Three phase windings of a motor end in a common point, which this part makes.

The three tails are bare 1.8 mm copper. They leave their coils at radius 45.4 mm, 30° apart round the motor's axis, and lie flat 23 mm behind the iron. Each points along the straight line to the place of the tail before it; it is 12 mm long and bare for its last 8 mm.

- Join all three for 17 A each, and 36 A for seconds.
- No solder: the winding can reach 130 °C, and a 7 mm crimp barrel closes over two round wires lying side by side at 1.9 mm pitch.
- Stay within 28.5 mm behind the iron, where the resin ends.
- 500 a year.

The simplest conductor that fits a two-wire barrel is another piece of the same wire. I bend it from bare 1.8 mm copper, so both wires in each crimp are alike and the link carries a phase's current as easily as the tails do.

It lies 24.9 mm behind the iron, 1.9 mm over the tails. Its top is at 25.8 mm, so resin still covers it. The path follows the tails: 12 mm along the first, 23.5 mm to the next coil's place, and 19.5 mm more to where the last tail's bare end begins. Two 30° bends of 3 mm radius join these straights. Each tail thus has a straight stretch of link beside its bare end, long enough for the 7 mm barrel.

It needs no insulation of its own, as all three wires here share one potential and are potted.

The model, in build123d:

```python
"""Star link. A bare wire that lies along the three tails; a barrel is crimped over each pair, so that no solder carries current.

Z is the motor's axis. z = 0 is the middle of the iron, whose rear end is at z = -66.7; behind it is toward -Z."""

import math
from build123d import *

TEETH, PHASES = 12, 3
TOOTH_PITCH = 360 / TEETH
STACKS, STACK_L = 3, 44.45
CORE_L = STACKS * STACK_L
TOOTH_W = 11.5
LINER_T = 0.25
COPPER_D = 1.8
WIRE_PITCH = 2
WIRE_BEND = 3
LAYERS = (8, 8, 6)
FIRST_TURN = (54.2, TOOTH_W / 2 + LINER_T + WIRE_PITCH / 2)
LAYER_STEP = WIRE_PITCH * math.sin(math.radians(60))
STAR_H = 23
TAIL_L = 12
STRIPPED = 8
STAR_PITCH = 1.9


def eased(corners, radius):
    """Where a line through these corners starts, enters and leaves its bends, and ends: (point, direction)."""
    corners = [Vector(c) for c in corners]
    ways = [(b - a).normalized() for a, b in zip(corners, corners[1:])]
    stations = [(corners[0], ways[0])]
    for corner, a, b in zip(corners[1:], ways, ways[1:]):
        back = radius * math.tan(math.radians(a.get_angle(b)) / 2)
        stations += [(corner - a * back, a), (corner + b * back, b)]
    return stations + [(corners[-1], ways[-1])]


def turns():
    """Radial place, half width and layer of each turn, in the order of winding."""
    x, out = FIRST_TURN[0], []
    for layer, count in enumerate(LAYERS):
        way = 1 if layer % 2 else -1
        out += [(x + way * k * WIRE_PITCH, FIRST_TURN[1] + layer * LAYER_STEP, layer) for k in range(count)]
        x = out[-1][0] + way * WIRE_PITCH / 2
    return out


FINISH_AT = turns()[-1][:2]


def on_tooth(tooth, at, behind):
    """A point of that tooth, so far behind the core."""
    return Vector(*at, -CORE_L / 2 - behind).rotate(Axis.Z, tooth * TOOTH_PITCH)


LAST_TOOTH = TEETH - PHASES


def on_tail(tooth, out, above=0):
    """A point so far along that tooth's tail, which is bent toward the tooth before."""
    root, before = (on_tooth(k, FINISH_AT, STAR_H + above) for k in (tooth, tooth - 1))
    return root + (before - root).normalized() * out


STAR_TEETH = range(LAST_TOOTH, TEETH)


def star_way():
    corners = [on_tail(LAST_TOOTH, TAIL_L, STAR_PITCH), *[on_tail(k, 0, STAR_PITCH) for k in STAR_TEETH[:-1]], on_tail(STAR_TEETH[-1], TAIL_L - STRIPPED, STAR_PITCH)]
    return eased(corners, WIRE_BEND)


stations = star_way()
d = COPPER_D
bore = 0

path = Wire([Edge.make_line(a, b) if (way - after).length < 1e-9 else Edge.make_tangent_arc(a, way, b) for (a, way), (b, after) in zip(stations, stations[1:])])
with BuildPart() as wire:
    with BuildSketch(Plane(stations[0][0], z_dir=stations[0][1])):
        Circle(d / 2)
        if bore:
            Circle(bore / 2, mode=Mode.SUBTRACT)
    sweep(path=path, clean=False)

result = wire.part
```
